The front half of the camera's case on a toy quadcopter, 100,000 a year. It holds the module and gives the lens its look, a large silver barrel.

Datum: tilt axis x, y up, z forward, seam with the rear half at z = 0.

The module's board is 28 x 22 x 1 mm, centred, with its front face at z 3.5. Two opposite corners, +x -y and -x +y, are cut away by 5 mm. Its lens is 7 mm across and ends at z 17. The picture must sit level without adjustment, and the module goes in from behind.

The rear half is 32 x 26 mm at the seam, with 3 mm corners. It brings two 1.4 x 5 screws at (12.7, -9.7) and (-12.7, 9.7), with heads seated at z -2.2, and has sockets 3.35 mm wide and 1.0 mm deep round them.

The case tilts 45° down in a fixed collar, bore 8.0 mm, from x -16.3 to -17.7. The collar is split, and two screws draw it onto the journal, so that the camera stays as it is set. Wires leave through its middle. The floor is 39 mm below the axis, and 15 mm must stay clear.

A level picture comes from the board's edges. Four crush ribs grip it at its two full corners, 0.05 mm tight on each side, with 2 mm ramps to start it. Four more ribs stop its front face at z 3.5. No screw or glue is needed.

The case is ABS, moulded with 1.1 mm side walls, a 1.0 mm front and a 0.9 mm barrel, and sprayed silver. The barrel is 24 mm across and ends at z 19. Tilted 45° its edge reaches 21 mm below the axis, which leaves 18 mm over the floor. The lens looks through a 7.4 mm hole, 0.2 mm clear all round, at the bottom of a flared cone.

Two bosses of 3.2 mm stand 1 mm past the seam and enter the rear half's sockets, so the halves line up before the screws bite. Square webs tie them into the case's corners. A full square would break through the rounded skin near the front, by up to 0.14 mm, so the outer corner of each web has a 0.5 mm chamfer, which keeps it 0.2 mm inside the skin.

On the -x side is half of the 8 mm journal, with a 10.4 mm flange behind the collar that keeps the case from pulling out. A 4.6 mm bore passes the wires.

The model, in build123d:

```python
"""Camera front."""

import functools
import math
from build123d import *

WALL = 0.9
DRAFT = 0.6
SCREW_L = 5
PILOT_D = 1.1
BOSS_D = 3.2
PILOT_DEPTH = SCREW_L + 0.6  # from the head's seat
SEAT = 1.2  # plastic under a head
SPIGOT = 1.0
CASE_W, CASE_H, CASE_HALF, CASE_R, CASE_WALL, CASE_END, CASE_DRAFT = 32, 26, 10, 3, 1.1, 1, 1
BARREL_D, BARREL_END, BARREL_LIP, APERTURE_D, APERTURE_Z = 24, 19, 1.6, 7.4, 16.5
CASE_SCREWS, CASE_SCREW_SEAT = ((12.7, -9.7), (-12.7, 9.7)), -SPIGOT - SEAT
MODULE_BOARD = (28, 22, 1)
MODULE_Z = 2.5
MODULE_RIBS = (-7, 7)
MODULE_GRIP, MODULE_GRIP_INSET, MODULE_GRIP_RAMP = 0.05, 3, 2  # its crush ribs: how tight, how far from the board's corner, their lead-in
JOURNAL_D, JOURNAL_BORE, FLANGE_D, FLANGE_X, FLANGE_T = 8, 4.6, 10.4, -17.9, 1.2
CRUSH_W = 0.7


def drafted(sketch, z0, z1, draft=DRAFT, mode=Mode.ADD):
    """Extrudes the sketch from z0 to z1, narrowing by the draft on its way."""
    extrude(sketch.moved(Pos(0, 0, z0)), abs(z1 - z0), dir=(0, 0, math.copysign(1, z1 - z0)), taper=draft, mode=mode)


def peg(at, d, z0, z1, draft=DRAFT, mode=Mode.ADD):
    """A round boss, d across at z0."""
    end = d - 2 * abs(z1 - z0) * math.tan(math.radians(draft))
    with Locations((*at, (z0 + z1) / 2)):
        if draft:
            Cone(*((d / 2, end / 2) if z1 > z0 else (end / 2, d / 2)), abs(z1 - z0), mode=mode)
        else:
            Cylinder(d / 2, abs(z1 - z0), mode=mode)


def pad(at, size, z0, z1, draft=DRAFT, mode=Mode.ADD):
    """A rectangular boss or rib of that size at z0."""
    with BuildSketch() as plan:
        with Locations(at):
            Rectangle(*size)
    drafted(plan.sketch, z0, z1, draft, mode)


bore = functools.partial(peg, mode=Mode.SUBTRACT)


def turned(profile, axis=Axis.Z, plane=Plane.XZ, mode=Mode.ADD):
    """Revolves a polygon."""
    with BuildSketch(plane) as section:
        Polygon(*profile, align=None)
    revolve(section.sketch, axis, mode=mode)


def case_half(way):
    """The hollow half of the case on that side of its seam, with half of the journal on which it tilts."""
    with BuildPart() as journal:
        inside = WALL / 2 - CASE_W / 2
        turned([(inside, 0), (inside, JOURNAL_D / 2), (FLANGE_X, JOURNAL_D / 2), (FLANGE_X, FLANGE_D / 2), (FLANGE_X - FLANGE_T, FLANGE_D / 2), (FLANGE_X - FLANGE_T, 0)], Axis.X, Plane.XY)
        split(bisect_by=Plane.XY, keep=Keep.TOP if way > 0 else Keep.BOTTOM)
    with BuildSketch() as outer:
        RectangleRounded(CASE_W, CASE_H, CASE_R)
    with BuildSketch() as inner:
        RectangleRounded(CASE_W - 2 * CASE_WALL, CASE_H - 2 * CASE_WALL, CASE_R - CASE_WALL)
    with BuildPart() as half:
        drafted(outer.sketch, 0, way * CASE_HALF, CASE_DRAFT)
        fillet(half.faces().sort_by(Axis.Z)[-1 if way > 0 else 0].edges(), 0.5)
        drafted(inner.sketch, 0, way * (CASE_HALF - CASE_END), CASE_DRAFT, Mode.SUBTRACT)
        add(journal.part)
        with Locations((FLANGE_X, 0)):
            Cylinder(JOURNAL_BORE / 2, 8, rotation=(0, 90, 0), mode=Mode.SUBTRACT)
    return half.part


def module_ribs(z0, z1):
    """Four ribs that hold the camera module by its edges."""
    for x in MODULE_RIBS:
        for flank in (1, -1):
            pad((x, flank * (CASE_H / 2 - 1.8)), (CASE_WALL, 2.2), z0, z1, -DRAFT)


def module_grips():
    """Four crush ribs, which clock the camera module and hold its board at its two full corners."""
    x, y, root = MODULE_BOARD[0] / 2, MODULE_BOARD[1] / 2, CASE_WALL - MODULE_GRIP
    with BuildPart() as rib:
        pad((0, root - CASE_WALL / 2), (CRUSH_W, CASE_WALL), MODULE_Z, CASE_HALF - WALL / 2, -DRAFT)
        with BuildSketch(Plane.YZ):
            Polygon((-MODULE_GRIP, MODULE_Z), (root, MODULE_Z - MODULE_GRIP_RAMP), (root, MODULE_Z), align=None)
        extrude(amount=CRUSH_W / 2, both=True)
    edges = (Pos(x - MODULE_GRIP_INSET, y), Pos(x, y - MODULE_GRIP_INSET) * Rot(0, 0, -90))
    return [Rot(0, 0, turn) * edge * rib.part for turn in (0, 180) for edge in edges]


r = BARREL_D / 2
with BuildPart() as front:
    add(case_half(1))
    turned([(0, CASE_HALF - WALL / 2), (r, CASE_HALF - WALL / 2), (r - 0.15, BARREL_END - BARREL_LIP), (r - 0.5, BARREL_END - BARREL_LIP), (r - 0.6, BARREL_END - 0.4), (r - 1, BARREL_END),
            (r - 2.2, BARREL_END), (r - 2.6, BARREL_END - 0.8), (APERTURE_D / 2 + 1.5, APERTURE_Z + 0.7), (APERTURE_D / 2, APERTURE_Z), (0, APERTURE_Z)])
    turned([(0, 0), (r - WALL + 0.15, 0), (r - WALL - 0.15, BARREL_END - BARREL_LIP - WALL), (r - 2.6, BARREL_END - 0.9 - WALL), (APERTURE_D / 2 + 1.5, APERTURE_Z - WALL + 0.6),
            (APERTURE_D / 2, APERTURE_Z - WALL), (APERTURE_D / 2, BARREL_END), (0, BARREL_END)], mode=Mode.SUBTRACT)
    module_ribs(MODULE_Z + MODULE_BOARD[2], CASE_HALF - WALL / 2)
    add(module_grips())
    for x, y in CASE_SCREWS:
        peg((x, y), BOSS_D, -SPIGOT, CASE_HALF - WALL / 2, -DRAFT)
        with BuildSketch(mode=Mode.PRIVATE) as web:
            with Locations((x + math.copysign(1.1, x), y + math.copysign(1.1, y))):
                Rectangle(2.4, 2.4)
            chamfer(web.vertices().filter_by(lambda v: abs(v.X) > abs(x) and abs(v.Y) > abs(y)), 0.5)  # keeps the outer corner inside the rounded skin
        drafted(web.sketch, 0, CASE_HALF - WALL / 2, -DRAFT)
        bore((x, y), PILOT_D, -SPIGOT, CASE_SCREW_SEAT + PILOT_DEPTH, 0)

result = front.part
```
